Forward socket block and lower panel catch of a shielded RJ45 coupler; 500,000 a year, flame class V0. Millimetres from the metal skin's front (y), underside (z), centreline.
- Skin: 14.1 × 15.6 inside, face 0.2 thick; slot underneath for the catch, 8.4 wide, from y 5.4 to the skin's rear edge.
- Plug: opening 11.9 × 6.8 at z 7; tab slots 6.3 and 4.06; catch at y 2.4, 6 clear behind.
- Earth fingers: 2.6 wide, z 5.25 and 8.75, to y 6.2, tips pushed to x ±6.05.
- Panel: front y 8.2, sill z 0, overlap 0.6 minimum.
- Rear block at y 16.5: spring loops 6.4 × 0.75, to y 9.9, outer faces x ±6.7, z 7, eyes 3.4 wide ending y 11.3. The root of its panel latch, 10.2 wide, overhangs this block's top to y 15.8; the root's underside slopes from z 15.3 at the joint up to 15.8.
- Skin tabs to y 12.3: 2.7 wide, z 4.4 and 11.6, from x ±6.7; underneath, soldered, 1.5 wide, x ±5.15, to z 0.5.
- Board and contacts, from behind: 11 wide, z 11.65 to 14.35, with the contacts, 7.9 wide over all, up to 14.7; from y 5.7 and 1.5; 0.46 legs, 1.02 pitch, fall 23° through y 10, z 8.5.
- Cord pull: 50 N.

Plug and contacts enter from opposite ends, so I mould the block along that axis, with steel from the inner end forming the tab shoulders. A comb keeps the legs apart: 0.58 mm slots leave 0.06 mm a side, and the 0.44 mm teeth are pointed toward the legs' way in. PA6 V0 flows into teeth that thin.

Each tab shoulder is 1.12 × 0.8 mm, so 50 N on both gives about 28 MPa. The panel hook is 8 mm wide and 1.3 mm high, and about 2.3 mm long at the sill: 50 / (8 × 2.3) = 2.7 MPa in shear. The mould parts at its upright face.

The loops drop into side recesses and catch on barbs 0.6 mm high, with 0.25 mm of room to click. The skin's tabs have recesses beside them. One slide on each side of the mould forms all of these. Grooves take the earth fingers, guides the board, and channels underneath keep the nylon off the solder.

The part in FreeCAD (millimetres):

```python
"""Front housing."""

import FreeCAD as App
import Part
from FreeCAD import Vector
from math import cos, radians, sin, tan

WIDTH, HEIGHT, LENGTH = 14.5, 16, 33
CATCH = 8.2  # from the front face to the upright faces of latch and hook
HOOK_W, HOOK_H, HOOK_L, HOOK_LAND = 8, 1.3, 2.8, 0.5  # fixed panel hook
GAP, FIT, PLAY = 0.05, 0.15, 0.2  # at seams and under the shells' walls; in guides; round loops, tabs and latch
JACK_W, JACK_H, JACK_Z = 11.9, 6.8, 7
KEY_W, KEY_Z, SLOT_W = 6.3, 2, 4.06
SLOT_Z = 0.8
SHOULDER_Y, STOP_Y, NOSE_Z = 2.4, 8.9, 6.2  # latch shoulders, plug stop and room for the plug's nose
PITCH = 1.02
FLOOR_Z, ROOF_Z = JACK_Z - JACK_H / 2, JACK_Z + JACK_H / 2
PIN_X = {pin: (pin - 4.5) * PITCH for pin in range(1, 9)}
SHEET = 0.2
BEND_R = 0.2
SKIN, FOLD = SHEET / 2, BEND_R + SHEET
REAR_DEPTH = 17.5
FINGER_W = 2.6
FINGER_PITCH = 3.5
TAB_PITCH = 7.2
TAB_NOTCH_W = 3
JOGGLE_ANGLE = 35
TAB_Y = 20.7  # the tabs' ends, from the coupler's rear face
PIP_H = 0.15
LAP_W = 1.5
LAP_X = 5.15
FINGER_Z = (JACK_Z - FINGER_PITCH / 2, JACK_Z + FINGER_PITCH / 2)
TAB_Z = ((HEIGHT - TAB_PITCH) / 2, (HEIGHT + TAB_PITCH) / 2)
DRAFT, MOUTH_R, EDGE, CORNER_R = 0.5, 0.35, 0.3, 0.3
SHUT_ANGLE = 3  # lean of the windows in the socket's roof and floor, where the mould's halves shut on each other
MIDDLE = LENGTH / 2  # the halves meet here
WALL, BASE_Z, RAMP_Y, RAMP_ANGLE = 1.1, 1.2, 6, 3
LEAD_X = 6.55  # the face is chamfered beyond this, to lead the shell on
RECESS_X, RECESS_Y = 6.14, 6.8  # grooves for the ground fingers
ROOM_W, CEILING_Z, CHAMBER_W, GUIDE_W = 8.3, 14.8, 10.2, 11.1
COMB_T, COMB_SLOT, POINT_L, POINT_W = 1.2, 0.58, 0.5, 0.1  # the teeth are pointed toward the contacts' way in
CORE_W, CORE_H, CORE_X = 1.1, 3.4, 5.55  # coring over the socket
CHANNEL_W, CHANNEL_Z = LAP_W + 2 * PLAY, 2.7  # coring under it, which keeps the nylon off the soldered laps
LOOP_L, LOOP_W, LOOP_T, EYE_L, EYE_W = 6.6, 6.4, 0.75, 5.2, 3.4  # the rear half's two snap loops
BARB_H, BARB_L, BARB_LAND, BARB_ROOM = 0.6, 2, 0.4, 0.25  # and the front half's barbs, with room to click in
LATCH_W = 10.2
THROAT_Y = 17.2  # how far the root of the rear half's latch reaches over this block, from the coupler's rear face
CORBEL_H = 0.5  # height of the bevel under the rear half's latch, which overhangs this block's end
STRIP = 0.35
SLOPE = 23
HEEL = (1.1, 12.3)
BOARD_L = 21.6
BOARD_T = 0.8
BOARD_Z = 13.55
INSERT_Y = MIDDLE - BOARD_L / 2
HOLDER_T = 1.9


def step(point, length, angle):
    """The point that lies length further on, at angle from the first axis."""
    return point[0] + length * cos(radians(angle)), point[1] + length * sin(radians(angle))


def joggled(wall, offset):
    """The middle line of a tab that steps in from a wall of the rear shell, as (across, y from the coupler's rear face)."""
    corner = (wall, REAR_DEPTH + SHEET)
    foot = step(corner, offset / sin(radians(JOGGLE_ANGLE)), 90 + JOGGLE_ANGLE)
    return [(wall, REAR_DEPTH), corner, foot, (foot[0], TAB_Y)]


TAB_PATH = joggled(WIDTH / 2 - SKIN, SHEET + PIP_H)
SEAT_X = TAB_PATH[-1][0] - SKIN


def mirrored(half):
    """A whole outline from its right half."""
    return half + [(-x, *rest) for x, *rest in reversed(half)]


def upright(points, z, height):
    """A prism that stands at z on an outline of (x, y) points."""
    corners = [Vector(x, y, z) for x, y in points]
    return Part.Face(Part.makePolygon(corners + corners[:1])).extrude(Vector(0, 0, height))


def across(points, half):
    """A prism with a profile of (y, z) points that reaches half its width to each side of the middle."""
    corners = [Vector(-half, y, z) for y, z in points]
    return Part.Face(Part.makePolygon(corners + corners[:1])).extrude(Vector(2 * half, 0, 0))


def outline(centre, width, height, radius):
    """A rectangle, with rounded corners if there is a radius."""
    signs = ((1, 1), (-1, 1), (-1, -1), (1, -1))
    if not radius:
        corners = [centre + Vector(i * width / 2, 0, k * height / 2) for i, k in signs]
        return Part.makePolygon(corners + corners[:1])
    arcs = []
    for n, (i, k) in enumerate(signs):
        pivot = centre + Vector(i * (width / 2 - radius), 0, k * (height / 2 - radius))
        angles = [radians(90 * n + turn) for turn in (0, 45, 90)]
        arcs.append([pivot + Vector(radius * cos(a), 0, radius * sin(a)) for a in angles])
    edges = []
    for n, arc in enumerate(arcs):
        edges.append(Part.LineSegment(arcs[n - 1][2], arc[0]).toShape())
        edges.append(Part.Arc(*arc).toShape())
    return Part.Wire(edges)


def drafted(width, low, high, small, big, x=0, radius=CORNER_R, angle=DRAFT):
    """A box along y that has these sizes at y = small and opens with the draft to y = big."""
    depth = abs(big - small)
    grow = depth * tan(radians(angle))
    z = (low + high) / 2
    wide = outline(Vector(x, big, z), width + 2 * grow, high - low + 2 * grow, radius)
    narrow = outline(Vector(x, small, z), width, high - low, radius - grow if radius else 0)
    return Part.makeLoft([wide, narrow], True, True)


def tab_slot():
    """The slot for the plug's tab. Behind the shoulders it narrows, and runs out in the floor."""
    ramp = across(
        [(0, SLOT_Z), (MIDDLE, SLOT_Z + MIDDLE * tan(radians(RAMP_ANGLE))), (MIDDLE, JACK_Z), (0, JACK_Z)],
        SLOT_W,
    )
    return (
        drafted(SLOT_W, 0, FLOOR_Z, SHOULDER_Y, SHEET, radius=0)
        .fuse(drafted(SLOT_W, 0, FLOOR_Z, SHOULDER_Y, RAMP_Y, radius=0, angle=-SHUT_ANGLE))
        .common(ramp)
    )


def socket():
    """The room that opens to the mouth: plug, latch slots and finger grooves."""
    room = (
        tab_slot()
        .fuse(drafted(KEY_W, KEY_Z, JACK_Z, SHOULDER_Y, SHEET, radius=0))
        .fuse(drafted(JACK_W, FLOOR_Z, ROOF_Z, STOP_Y, SHEET, radius=0))
    )
    half = FINGER_W / 2 + SKIN
    flare_x = RECESS_X + BEND_R
    for z in FINGER_Z:
        flare = upright(
            mirrored([(flare_x, SHEET), (flare_x - 2 * EDGE, SHEET + 2 * EDGE)]), z - half, 2 * half
        )
        room = room.fuse(drafted(2 * RECESS_X, z - half, z + half, RECESS_Y, SHEET, radius=0)).fuse(flare)
    return room.removeSplitter()


def chamber():
    """The room that opens to the middle, behind the latch shoulders and round the contacts"""
    comb_back = STOP_Y + COMB_T
    rest_z = HEEL[1] - (comb_back - HEEL[0]) * tan(radians(SLOPE)) - STRIP / 2 / cos(radians(SLOPE))
    lintel_y = SHEET + WALL
    lintel_z = ROOF_Z + (STOP_Y - lintel_y) * tan(radians(DRAFT))

    # behind the latch shoulders; the floor's edges lean as far as the plug stop
    low, high = FLOOR_Z - EDGE, NOSE_Z
    lean = (STOP_Y - SHOULDER_Y) * tan(radians(SHUT_ANGLE))
    room = (
        drafted(KEY_W, low, high, SHOULDER_Y, STOP_Y, radius=0, angle=SHUT_ANGLE)
        .fuse(drafted(KEY_W + 2 * lean, low - lean, high + lean, STOP_Y, MIDDLE, radius=0))
        .fuse(drafted(KEY_W, BASE_Z, FLOOR_Z + EDGE, SHOULDER_Y, MIDDLE))
    )

    # room for the contacts' bows and solder tails
    below_ceiling = across(
        [(0, 0), (LENGTH, 0), (LENGTH, CEILING_Z + LENGTH * tan(radians(DRAFT))), (0, CEILING_Z)], WIDTH
    )
    room = room.fuse(
        drafted(ROOM_W, lintel_z, HEIGHT, lintel_y, MIDDLE, radius=0, angle=SHUT_ANGLE).common(below_ceiling)
    )

    # guides, against whose roof the contacts press the board
    room = room.fuse(
        drafted(GUIDE_W, BOARD_Z - HOLDER_T - FIT, BOARD_Z + BOARD_T, INSERT_Y - FIT, MIDDLE, radius=0)
    ).fuse(drafted(CHAMBER_W, FLOOR_Z, ROOF_Z, comb_back, MIDDLE))

    # flared comb slots in the plug stop; the contacts' tips rest on their floors
    half = [(COMB_SLOT / 2, STOP_Y), (COMB_SLOT / 2, comb_back - POINT_L), ((PITCH - POINT_W) / 2, comb_back)]
    slot = upright(mirrored(half), rest_z, ROOF_Z - rest_z)
    for x in PIN_X.values():
        room = room.fuse(slot.translated(Vector(x, 0, 0)))
    return room.removeSplitter()


def housing(parting):
    """The block without its hook, side recesses and bevel. The outside is drafted both ways from y = parting."""
    inset = SHEET + GAP
    fore, aft = [
        drafted(
            WIDTH - 2 * inset,
            inset,
            HEIGHT - inset,
            parting,
            end,
            radius=EDGE - abs(end - parting) * tan(radians(DRAFT)),
            angle=-DRAFT,
        )
        for end in (SHEET, MIDDLE)
    ]
    body = fore.fuse(aft).cut(socket()).removeSplitter()
    face = min(body.Faces, key=lambda f: f.CenterOfMass.y)
    mouth = [
        edge
        for edge in face.Edges
        if abs(edge.CenterOfMass.x) < JACK_W / 2 and BASE_Z < edge.CenterOfMass.z < CEILING_Z
    ]
    body = body.makeFillet(MOUTH_R, mouth)
    body = body.cut(chamber())
    for side in (-1, 1):
        body = body.cut(drafted(CORE_W, CEILING_Z - CORE_H, CEILING_Z, INSERT_Y - WALL, SHEET, side * CORE_X))
        for end in (SHEET, MIDDLE):
            body = body.cut(drafted(CHANNEL_W, -WALL, CHANNEL_Z, parting, end, side * LAP_X))
    lead = upright(
        [(LEAD_X, SHEET), (WIDTH / 2, SHEET), (WIDTH / 2, SHEET + WIDTH / 2 - LEAD_X)], 0, HEIGHT
    )
    return body.cut(lead).cut(lead.mirror(Vector(0, 0, 0), Vector(1, 0, 0)))


def seats():
    """Recesses in the front housing's sides, for the rear shell's tabs and for the loops, each round its barb"""
    floor, catch = SEAT_X - LOOP_T - GAP, MIDDLE - EYE_L + BARB_ROOM
    tab_l, loop_l = TAB_Y - MIDDLE + PLAY, LOOP_L + FIT
    loop_w = LOOP_W + PLAY
    recesses = Part.makeBox(
        WIDTH / 2 - floor, loop_l, loop_w, Vector(floor, MIDDLE - loop_l, JACK_Z - loop_w / 2)
    )
    for z in TAB_Z:
        recesses = recesses.fuse(
            Part.makeBox(
                WIDTH / 2 - SEAT_X, tab_l, TAB_NOTCH_W, Vector(SEAT_X, MIDDLE - tab_l, z - TAB_NOTCH_W / 2)
            )
        )
    barb_w = EYE_W - 2 * FIT
    barb = upright(
        [(floor, catch), (floor + BARB_H, catch), (floor + BARB_H, catch + BARB_LAND), (floor, catch + BARB_L)],
        JACK_Z - barb_w / 2,
        barb_w,
    )
    return recesses.cut(barb).removeSplitter()


hook = across(
    [(CATCH - HOOK_L, FOLD), (CATCH - HOOK_LAND, -HOOK_H), (CATCH, -HOOK_H), (CATCH, FOLD)], HOOK_W / 2
)

# a bevel under the latch's corbel
top = HEIGHT - SHEET - GAP
bevel = across([(MIDDLE, top - CORBEL_H), (MIDDLE, top), (LENGTH - THROAT_Y, top)], LATCH_W / 2 + PLAY)

side_seats = seats()
front = housing(CATCH).fuse(hook).cut(side_seats)
front = front.cut(side_seats.mirror(Vector(0, 0, 0), Vector(1, 0, 0))).cut(bevel)

result = front.removeSplitter()
Part.show(result)
```
